- A spring-loaded slider presses this part against a four-lobed plastic star. Over each lobe it stores the energy that snaps a hand-operated switch; in the valley it holds ON or OFF.
- Datum: the mid-plane across this part's own axis.
- Star: its valleys end in a 2 mm radius. It moves the slider by about 5.6 mm.
- Slider, acetal, 12 mm high: a pocket 7.6 mm wide and 8.3 mm high, with an open slot 2.58 mm wide through the cheek above and below it.
- The star's disc lies 4.1 mm below the datum and reaches under this part's barrel, but its rim ends 0.4 mm short of the axle when the part lies in a valley; a cover lies 6.2 mm above.
- Load: two springs, together 155 N at the crest.
- Greased, inside a closed mechanism.
- Two per switch, so 100,000 a year.

Friction at the star takes energy from the snap, so the part must roll. Barrel and axle are one piece of cold-headed steel, tumbled and zinc plated. A separate pin would add a part and a second fit.

- **Barrel, 7 x 8 mm:** its 3.5 mm radius is too large for the 2 mm valley root. It therefore rests on both flanks and holds the rotor without play. In the pocket it has 0.3 mm of room on each side, and 0.3 mm in all endwise.
- **Axle, 2.5 mm:** the slip happens here, so its drag reaches the star's surface reduced to 2.5 / 7, about a third.
- **Strength:** each end carries 78 N about 1 mm from the barrel, and 78 x 1 / 1.53 = 51 MPa. The acetal cheeks see 78 / (2.5 x 1.65) = 19 MPa.
- **Length over the ends, 11.6 mm:** they stay 0.2 mm inside the slider's faces and cannot scrape on the cover.
- **Edges:** rounded 0.4 mm on the barrel and 0.2 mm on the axle.

The part in build123d (millimetres):

```python
"""Detent roller. Its axle ends turn in the slider's cheeks"""

from build123d import *

DRAFT = 0.5
SHUT_OFF = 3  # the lean of edges where a mould's halves shut on each other
ROLLER_D, ROLLER_L, AXLE_D, AXLE_L = 7, 8, 2.5, 11.6


def pad(outline, z0, z1, at=((0, 0),), mode=Mode.ADD, draft=DRAFT, ease=0, lean=None):
    """Extrudes an outline from z0 to z1 at each place, with draft toward z1; ease rounds the edges there.

    lean names an axis: the two end faces along it take the shut-off angle.
    """
    way = 1 if z1 > z0 else -1
    solid = extrude(outline, abs(z1 - z0), dir=(0, 0, way), mode=Mode.PRIVATE).solid()
    if draft:
        solid = solid.draft(solid.faces().filter_by(Plane.XY, reverse=True), Plane.XY, way * draft)
    if lean:
        ends = solid.faces().sort_by(lean)
        solid = solid.draft([ends[0], ends[-1]], Plane.XY, way * SHUT_OFF)
    if ease:
        solid = solid.fillet(ease, solid.faces().sort_by(Axis.Z, reverse=way > 0)[0].edges())
    with Locations(*[(x, y, z0) for x, y in at]):
        add(solid, mode=mode)


def post(d, z0, z1, at=((0, 0),), mode=Mode.ADD, draft=DRAFT, ease=0):
    """A drafted boss or hole."""
    with BuildSketch() as outline:
        Circle(d / 2)
    pad(outline.sketch, z0, z1, at, mode, draft, ease)


with BuildPart() as roller:
    post(ROLLER_D, 0, ROLLER_L / 2, draft=0, ease=0.4)
    post(AXLE_D, 0, AXLE_L / 2, draft=0, ease=0.2)
    mirror(about=Plane.XY)

result = roller.part
```
